Job: close the front of a clear seasoning jar, and form the face that the user sees. It clicks on by hand and pulls off for washing.

Neighbours, in mm back from the finished face:
- The jar's mouth begins at 2.5. Its bore is 42 there and narrows by 1° a side. A slit in the bottom is 15 wide at the mouth. At 8, two holes of 5 lie opposite each other, a quarter turn from the slit. The slit lets the mouth spring.
- A dosing wheel turns in the bore from 26.4 on; the cap keeps it from creeping forward.
- A loose metal grip ring surrounds the face: bore 68.3, with a ledge at 2.5 that closes in to 62. The cap must hold it on.
- The user pulls the canister out by this ring, with about 20 N.

Dry food contact, dishwasher. Yearly need: 1,200.

Polypropylene suits a part that snaps, touches food and goes through the dishwasher, and 1,200 a year justify a mould.

The face is a disc 68 mm across and 2.5 mm thick. It fills the ring's bore and rests on its ledge, so the ring can't come off forward. Behind it a hollow plug follows the jar's tapered bore with 0.3 mm of play. The plug ends at 26 mm, 0.4 mm from the wheel, which can turn but not wander.

Two pips at 8 mm reach 0.55 mm past the jar's bore into its holes. Their flanks slope at 45°, so the cap clicks in and still comes off with a firm pull. That they hold against the 20 N on the ring is to be tested.

The pips only work if they meet the holes, so two ribs on the plug slide in the jar's slit, with about 0.4 mm at each side. The mould parts at the disc's edge, where the ring hides the line, and two slides form the pips.

The plug's wall is 1.5 mm thick where it meets the disc, and 0.8 mm at its end. A wall of 2.5 mm, as thick as the disc itself, would show as a sunken ring on the face; about 60% of the disc is the usual limit. The ribs start at 1.5 mm for the same reason.

The model, in FreeCAD:

```python
"""Canister cap; z runs back from its face, and y points down. The plug closes the jar; two ribs key it in the jar's slit, so that its pips always click home"""

import FreeCAD as App
import Part
from FreeCAD import Vector
from math import radians, tan

CAP_D = 68
DRAFT, DEEP_DRAFT = 0.6, 1  # degrees, on short and on deep moulded walls
JAR_R = 23
JAR_BORE = 21
JAR_MOUTH = 2.5
OUTLET_HALF = 7
PIP_Z, PIP_D, PIP_CATCH, PLUG_PLAY = 8, 5, 0.55, 0.3
PLUG_END = 26
DEEP_TAPER = tan(radians(DEEP_DRAFT))


def about(middle, half):
    return middle - half, middle + half


def rectangle(u, v, z, inset=0):
    """A closed wire at height z, drawn in by the inset on every side."""
    (u0, u1), (v0, v1) = u, v
    u0, u1, v0, v1 = u0 + inset, u1 - inset, v0 + inset, v1 - inset
    return Part.makePolygon([Vector(x, y, z) for x, y in ((u0, v0), (u1, v0), (u1, v1), (u0, v1), (u0, v0))])


def slab(u, v, z, thick, taper=0):
    """A block built upward from z, its sides leaning in by the taper."""
    top = rectangle(u, v, z + thick, thick * tan(radians(taper)))
    return Part.makeLoft([rectangle(u, v, z), top], True, True)


def turned(points):
    """A profile of (radius, z) turned about z."""
    wire = Part.makePolygon([Vector(r, 0, z) for r, z in points + points[:1]])
    return Part.Face(wire).revolve(Vector(0, 0, 0), Vector(0, 0, 1), 360)


def jar_bore(z):
    return JAR_BORE - (z - JAR_MOUTH) * DEEP_TAPER


PLUG_R, PLUG_BORE = jar_bore(PIP_Z) - PLUG_PLAY, JAR_BORE - 1.8  # a wall of 1.5 at the disc, so that no sunken ring shows on the face

high = PLUG_PLAY + PIP_CATCH
cap = turned([(0, 0), (CAP_D / 2, 0), (CAP_D / 2, JAR_MOUTH), (JAR_BORE - PLUG_PLAY, JAR_MOUTH), (jar_bore(PLUG_END) - PLUG_PLAY, PLUG_END),
              (PLUG_BORE + 0.3, PLUG_END), (PLUG_BORE, JAR_MOUTH), (0, JAR_MOUTH)])
plug_foot = [e for e in cap.Edges if isinstance(e.Curve, Part.Circle)
             and abs(e.Curve.Radius - PLUG_BORE) < 1e-4 and abs(e.Curve.Center.z - JAR_MOUTH) < 1e-4]
cap = cap.makeFillet(1, plug_foot)

pips = [Part.makeCone(PIP_D / 2 + 0.4, PIP_D / 2 + 0.1 - high, high + 0.3, Vector(s * (PLUG_R - 0.3), 0, PIP_Z), Vector(s, 0, 0))
        for s in (-1, 1)]
ribs = [slab(about(x, 0.75), (JAR_BORE - 2.2, JAR_R - 1), JAR_MOUTH, PLUG_END - JAR_MOUTH - 2, taper=DRAFT)
        for x in about(0, OUTLET_HALF - 0.65)]

result = cap.multiFuse(pips + ribs).removeSplitter()
Part.show(result)
```
